Driven wheel for a small three-wheeled kit robot, 40,000 a year. Distances are outward from the robot's centreline.

- Axle: 3 mm steel with a knurled end that stops at 61.6 mm. The buyer pushes the wheel on; no glue or screw.
- All wheels must end up at the same distance out, without measuring, and the outer face may lie at 65 at most.
- Tyre: a standard rubber O-ring, 30 mm inside with a 3 mm cord, stretched on by hand. Rolling diameter about 38 mm.
- The chassis edge beside the wheel is at 57, above axle height; shaft ends near the axle reach 49.
- Load 1 N, torque 79 mN m at stall, and sideways knocks.

I seat the O-ring on a 32 mm diameter. That stretches it by 7 %, enough to hold it, and thins the cord to 2.9, so the tyre measures 37.8 mm. Flanges of 33.2 mm stand 0.6 above the seat on each side. The groove is an undercut, so the acetal moulding needs two slides.

The axle hole narrows to 2 mm near the outer face. The axle stops on that floor, 0.9 thick, which sets the outer face at 62.5 every time. The hub reaches 3 mm inboard of the rim and makes the hole 5.6 mm deep. Less the 0.3 lead-in at its mouth and the 0.3 chamfer on the axle's end, that gives about 5 mm of grip on the knurl, with a 2.92 bore held to ±0.035 and about 1.5 mm of wall round it. The hub sits below the chassis edge. Beside that edge the rim is only 3.5 wide and keeps 2 mm clear.

Inside, a web and a rim of about 1.8 mm keep the sections even, so that the wheel cools without sinking.

The part in FreeCAD (millimetres):

```python
"""Rear wheel, the driven one. Its outer face lies on z = 0, and z runs inboard, toward the robot's centreline."""

from math import radians, tan
import FreeCAD as App
import Part
from FreeCAD import Vector

LEAD_IN = 0.3
AXLE_PRESS_BORE = 2.92
REAR_SEAT_D, REAR_FLANGE_D, REAR_W, REAR_CORD = 32, 33.2, 3.5, 2.9
WHEEL_WEB, WHEEL_RIM, WHEEL_DRAFT = 2, 1.8, 2  # the hollow side
REAR_HUB_D = 6.2
WHEEL_HUB_L = 3
WHEEL_EYE_D, WHEEL_FLOOR = 2, 0.9  # the axle stops on a floor with a small hole
WHEEL_DISH_R, WHEEL_DISH = (2.7, 11.3), 0.2  # a shallow ring in the rear wheel's face


def outline(points):
    """A closed polygon; on the XZ plane its points are (radius, z) of something round."""
    corners = [Vector(r, 0, z) for r, z in points]
    return Part.Face(Part.makePolygon(corners + corners[:1]))


def tyre(seat_d, cord):
    return Part.makeTorus((seat_d + cord) / 2, cord / 2)


def wheel_section(seat_d, flange_d, width, hub_d):
    inside, lean = seat_d / 2 - WHEEL_RIM, tan(radians(WHEEL_DRAFT))
    top = width + WHEEL_HUB_L
    return outline([(0, 0), (flange_d / 2, 0), (flange_d / 2, width), (inside + (width - WHEEL_WEB) * lean, width), (inside, WHEEL_WEB),
                    (hub_d / 2, WHEEL_WEB), (hub_d / 2 - (top - WHEEL_WEB) * lean, top), (0, top)])


def make_rear_tyre():
    return tyre(REAR_SEAT_D, REAR_CORD)


top = REAR_W + WHEEL_HUB_L
origin, axis = Vector(0, 0, 0), Vector(0, 0, 1)
wheel = wheel_section(REAR_SEAT_D, REAR_FLANGE_D, REAR_W, REAR_HUB_D).revolve(origin, axis, 360)
web_edges = [e for e in wheel.Edges
             if len(e.Vertexes) == 1 and isinstance(e.Curve, Part.Circle) and abs(e.Curve.Center.z - WHEEL_WEB) < 1e-4]
wheel = wheel.makeFillet(WHEEL_WEB / 4, web_edges)
wheel = wheel.cut(make_rear_tyre().translated(Vector(0, 0, REAR_W / 2)))

inner, outer = WHEEL_DISH_R
dish = outline([(inner, 0), (outer, 0), (outer - WHEEL_DISH, WHEEL_DISH), (inner + WHEEL_DISH, WHEEL_DISH)])
wheel = wheel.cut(dish.revolve(origin, axis, 360))

bore = Part.makeCylinder(AXLE_PRESS_BORE / 2, top - WHEEL_FLOOR, Vector(0, 0, WHEEL_FLOOR))
lead_in = Part.makeCone(AXLE_PRESS_BORE / 2, AXLE_PRESS_BORE / 2 + LEAD_IN, LEAD_IN, Vector(0, 0, top - LEAD_IN))
eye = Part.makeCylinder(WHEEL_EYE_D / 2, top + 2, Vector(0, 0, -1))
wheel = wheel.cut(bore).cut(lead_in).cut(eye)

result = wheel.removeSplitter()
Part.show(result)
```
